- Rear cap of a drone's pusher propeller. It clamps the propeller to its motor and lets the air close behind the hub.
- Datum: the propeller hub's outer face, on the shaft's axis.
- Hub: 42 across and 15 thick, with four 3.2 holes on a 23 circle.
- Behind the hub the motor has four M3 threads on the same circle, 7.5 deep.
- Peak torque 6 N m, so 130 N at each hole; top speed 7,500 rpm.
- The propeller is changed in the field with one hexagon key.
- Rain and grit.
- 40 a year.

At 7,500 rpm a cap must run true, and here it also has to press evenly on a carbon hub. A solid piece turned from 6061-T6 bar does both.

The base is 42 across, like the hub, with a straight band 8 wide. From there an arc of 48 radius draws in to an 8 mm flat end, 38 from the hub.

Four M3 x 40 screws go right through cap and hub into the motor. Their heads sit 19 from the hub, at the bottom of 6 mm bores that open on the curved flank. The length works out as 19 + 15 + 6, so 6 mm of thread is engaged and the screw doesn't reach the end of its hole. At the heads about 3 mm of metal is left outside the bores.

The holes are made after turning. Where they start, the flank is tilted 52 degrees from square, and a drill would skid on it. So a 6 mm end mill sinks the bores first, and the 3.2 holes are drilled from their flat floors.

Bare 6061 stands rain by itself, but not against carbon, which corrodes it wherever the joint is wet. The cap is therefore anodised all over after drilling, 15 to 20 µm thick, and sealed.

The model, in CadQuery:

```python
"""Spinner."""

import cadquery as cq

HUB_D = 42
HUB_PCD = 23
SPINNER_L, SPINNER_TIP_D, SPINNER_R, SPINNER_BAND, SPINNER_SEAT = 38, 8, 48, 8, 19

spinner = (
    cq.Workplane("XZ")
    .moveTo(0, 0)
    .lineTo(HUB_D / 2, 0)
    .lineTo(HUB_D / 2, SPINNER_BAND)
    .radiusArc((SPINNER_TIP_D / 2, SPINNER_L), -SPINNER_R)
    .lineTo(0, SPINNER_L)
    .close()
    .revolve(360, (0, 0), (0, 1))
)

spinner = (
    spinner.copyWorkplane(cq.Workplane("XY", origin=(0, 0, SPINNER_L)))
    .polarArray(HUB_PCD / 2, 45, 360, 4)
    .cboreHole(3.2, 6, SPINNER_L - SPINNER_SEAT)
)

result = spinner
```
